An instrument's upper front, 47° from level, holds its door, screen and keys; 1,000 are needed a year. With x from the middle and y down the slope from the door's top, the door hangs on a 14.3 mm bar, x = -161 to 89, axis at y = 9 and 4.5 mm deep, and its pane ends at y = 211; a 3 mm pin carries it on the right, and on the left a 7 mm knurled insert that brakes it with 0.5 N m. A 66 x 109 mm screen centred on (143.5, 64.5) and nine keys round (143.5, 149) work under one flat 86 x 183 mm film; supports lie 16 mm deep at x = -178 and 129, y = -44 and 195, a 392 mm wide case fits inside the edges, and a lower moulding adjoins at y = 230. Hands pass 128 x 86 mm plates through the doorway, and surfaces meet 70% ethanol and UV-C.

Recesses, windows and screw bosses all belong to one visible face, which earns a mould even at 1,000 a year: they come in one shot of ABS. The walls are an even 3 mm, with 1° draft outside and 2° in the recesses.

The door's recess is 251 x 213 mm, with its floor 8 mm below the bar's axis, which leaves 0.5 mm at each end of the bar and 0.9 mm beneath it. The doorway in its floor is 234 x 180 mm, so a ledge remains all round behind the shut door. The face is crowned, so the film gets a flat-bottomed recess of its own.

The pivot holes run across the mould's draw and are drilled in a jig. The left one is 6.9 mm, to grip the insert. The brake's torque pulls on it with 0.5/0.00345 = 145 N, so the wall is thickened there to about 4.4 mm: 145/(π × 6.9 × 4.4) = 1.5 MPa. Long exposure to ethanol and UV-C is still to be tested.

The model, in CadQuery:

```python
"""Bezel. Here y runs up the slope from the door's top, not down, and z points out of it; depths count from z = 0, above which the face is crowned."""

from math import cos, radians, sin, tan
import cadquery as cq


def grid(xs, ys):
    return [(x, y) for x in xs for y in ys]


def pattern(dx, dy, x=0, y=0):
    return grid((x - dx / 2, x + dx / 2), (y - dy / 2, y + dy / 2))


FACE_TILT = 47
FASCIA_W = 400
BEZEL_WALL = 3
EDGE_R = 6
BROW_R = 8
DRAFT = 1
BROW, CROWN, NOSE, SEAM = (57, -7), (-100, 7.5), (-195, 2.5), (-229.5, -35)
BEZEL_SKIRT = [(-233, -33.5), (-213, -42), (-205, -30), (-188, -24), (-90, -25), (51, -36), (66.5, -19.2), (66.5, -17.2)]
BOSS_Z = -16
BOSS_X = (-178, 129)
BEZEL_BOSS_Y = (44, -195)
DOOR_X, RECESS, RECESS_Z, RECESS_R, OPENING, OPENING_Y = -36, (251, 213), -12.5, 1.3, (234, 180), -112
PIVOT_Y = -9
PIVOT_Z = -4.5
PIVOT_HOLE = 3.1
FRICTION_SEAT = 6.9
PIVOT_PAD = 13
PAD_X = 143.5
PAD_Y = -93.5
PAD = (86, 183)
PAD_Z = 0.3
SCREEN_Y = -64.5
SCREEN = (66, 109)
KEYS_Y = -149
KEY_PLAY = 0.25
KEY_FLANGE = 0.9
SWITCH_H = 5
KEY_LASH = 0.3
PANEL_SCREWS = pattern(29, 30)
SCREEN_Z = PAD_Z - BEZEL_WALL
KEY_Z = SCREEN_Z - KEY_LASH
PANEL_Z = KEY_Z - KEY_FLANGE - SWITCH_H


def slab(outline, inset):
    """A side outline drawn across the fascia's width, with draft and round edges."""
    if inset:
        outline = outline.offset2D(-inset, "intersection")[0]
    width = FASCIA_W + 2 * (50 * tan(radians(DRAFT)) - inset)
    drafted = cq.Workplane("XY", origin=(0, 0, -80)).rect(width, 600).extrude(120, taper=DRAFT)
    body = (
        cq.Workplane("YZ", origin=(-FASCIA_W, 0, 0))
        .placeSketch(cq.Sketch().face(outline))
        .extrude(2 * FASCIA_W)
        .intersect(drafted)
    )
    return (
        body.faces("<X or >X")
        .edges()
        .filter(lambda e: e.Center().z > -60)
        .fillet(EDGE_R - inset)
    )


def bosses(points, z, screw, within):
    """Screw bosses that stand on the inside of a moulding and end at z."""

    def cones(r1, r2, height):
        return cq.Workplane(
            obj=cq.Compound.makeCompound(
                [cq.Solid.makeCone(r1, r2, height, cq.Vector(x, y, z)) for x, y in points]
            )
        )

    posts = cones(screw + 0.4, screw + 0.4 + 50 * tan(radians(DRAFT)), 50)
    pilots = cones(0.41 * screw, 0.41 * screw - 25 * tan(radians(DRAFT)) / 2, 25)
    return posts.cut(pilots).intersect(within)


def rounded(w, h, r):
    return cq.Sketch().rect(w, h).vertices().fillet(r)


def bezel_body(inset=0):
    brow, seam = cq.Vector(*BROW), cq.Vector(*SEAM)
    face = cq.Edge.makeThreePointArc(brow, cq.Vector(*CROWN), cq.Vector(*NOSE))
    nose = cq.Edge.makeTangentArc(cq.Vector(*NOSE), face.tangentAt(1), seam)
    jaw_end = seam + nose.tangentAt(1) * 40
    roof_end = brow + cq.Vector(cos(radians(FACE_TILT)), -sin(radians(FACE_TILT))) * 90
    jaw = cq.Edge.makeLine(seam, jaw_end)
    base = cq.Edge.makeLine(jaw_end, roof_end)
    roof = cq.Edge.makeLine(roof_end, brow)
    side = cq.Face.makeFromWires(cq.Wire.assembleEdges([face, nose, jaw, base, roof]))
    corner = min(side.Vertices(), key=lambda v: (v.Center() - brow).Length)
    body = slab(side.fillet2D(BROW_R, [corner]).outerWire(), inset)

    flare = 30 * tan(radians(2))
    for x, y, z, (w, h) in (
        (DOOR_X, -RECESS[1] / 2, RECESS_Z, RECESS),
        (PAD_X, PAD_Y, PAD_Z, (PAD[0] + 0.6, PAD[1] + 0.6)),
    ):
        w, h, r = w + 2 * inset, h + 2 * inset, RECESS_R + inset
        floor = rounded(w, h, r)
        mouth = rounded(w + 2 * flare, h + 2 * flare, r + flare)
        recess = (
            cq.Workplane("XY", origin=(x, y, z - inset))
            .placeSketch(floor, mouth.moved(cq.Location(cq.Vector(0, 0, 30))))
            .loft()
        )
        body = body.cut(recess)
    return body


def bezel_behind():
    """All that lies behind the skirt's rear edge."""
    s = BEZEL_SKIRT
    return (
        cq.Workplane("YZ", origin=(-FASCIA_W, 0, 0))
        .moveTo(*s[0])
        .lineTo(*s[1])
        .threePointArc(s[2], s[3])
        .threePointArc(s[4], s[5])
        .lineTo(*s[6])
        .lineTo(*s[7])
        .lineTo(300, s[7][1])
        .lineTo(300, -100)
        .lineTo(-300, -100)
        .lineTo(-300, s[0][1])
        .close()
        .extrude(2 * FASCIA_W)
    )


def pad_windows():
    windows = (
        cq.Workplane("XY", origin=(PAD_X, SCREEN_Y, PAD_Z))
        .placeSketch(rounded(*SCREEN, 1))
        .extrude(-BEZEL_WALL)
    )
    round_keys = (
        cq.Workplane("XY", origin=(PAD_X, KEYS_Y, PAD_Z))
        .pushPoints(pattern(57, 30))
        .circle(7.5 + KEY_PLAY)
        .extrude(-BEZEL_WALL)
    )
    enter_key = (
        cq.Workplane("XY", origin=(PAD_X, KEYS_Y, PAD_Z))
        .placeSketch(rounded(12.5 + 2 * KEY_PLAY, 12.5 + 2 * KEY_PLAY, 1 + KEY_PLAY))
        .extrude(-BEZEL_WALL)
    )
    arrow_key = (
        cq.Workplane("XY", origin=(PAD_X + 14, KEYS_Y, PAD_Z))
        .polyline([(-4.5, -7.5), (9, 0), (-4.5, 7.5)])
        .close()
        .offset2D(-0.8)
        .offset2D(0.8 + KEY_PLAY)
        .extrude(-BEZEL_WALL)
    )
    windows = windows.union(round_keys).union(enter_key)
    for k in range(4):
        windows = windows.union(arrow_key.rotate((PAD_X, KEYS_Y, 0), (PAD_X, KEYS_Y, 1), 90 * k))
    return windows


def pivot_pads(within):
    """They thicken the recess's walls where the door's pins bear"""
    w, h = RECESS[0] + 3 * BEZEL_WALL, PIVOT_PAD
    flare = 20 * tan(radians(DRAFT))
    return (
        cq.Workplane("XY", origin=(DOOR_X, PIVOT_Y, RECESS_Z - BEZEL_WALL))
        .rect(w, h)
        .workplane(offset=20)
        .rect(w + 2 * flare, h + 2 * flare)
        .loft(ruled=True)
        .intersect(within)
    )


drilled = True

mid_wall = bezel_body(BEZEL_WALL / 2)
opening = (
    cq.Workplane("XY", origin=(DOOR_X, OPENING_Y, RECESS_Z))
    .placeSketch(cq.Sketch().rect(*OPENING).vertices().chamfer(7))
    .extrude(-BEZEL_WALL)
)

bezel = (
    bezel_body()
    .cut(bezel_body(BEZEL_WALL))
    .cut(bezel_behind())
    .union(pivot_pads(mid_wall))
    .union(bosses(grid(BOSS_X, BEZEL_BOSS_Y), BOSS_Z, 3.5, mid_wall))
    .union(bosses([(PAD_X + x, KEYS_Y + y) for x, y in PANEL_SCREWS], PANEL_Z, 2.2, mid_wall))
    .cut(opening)
    .cut(pad_windows())
)

if drilled:
    for d, way in ((FRICTION_SEAT, -1), (PIVOT_HOLE, 1)):
        pin = (
            cq.Workplane("YZ", origin=(DOOR_X, PIVOT_Y, PIVOT_Z))
            .circle(d / 2)
            .extrude(way * (RECESS[0] / 2 + 2 * BEZEL_WALL))
        )
        bezel = bezel.cut(pin)

result = bezel
```
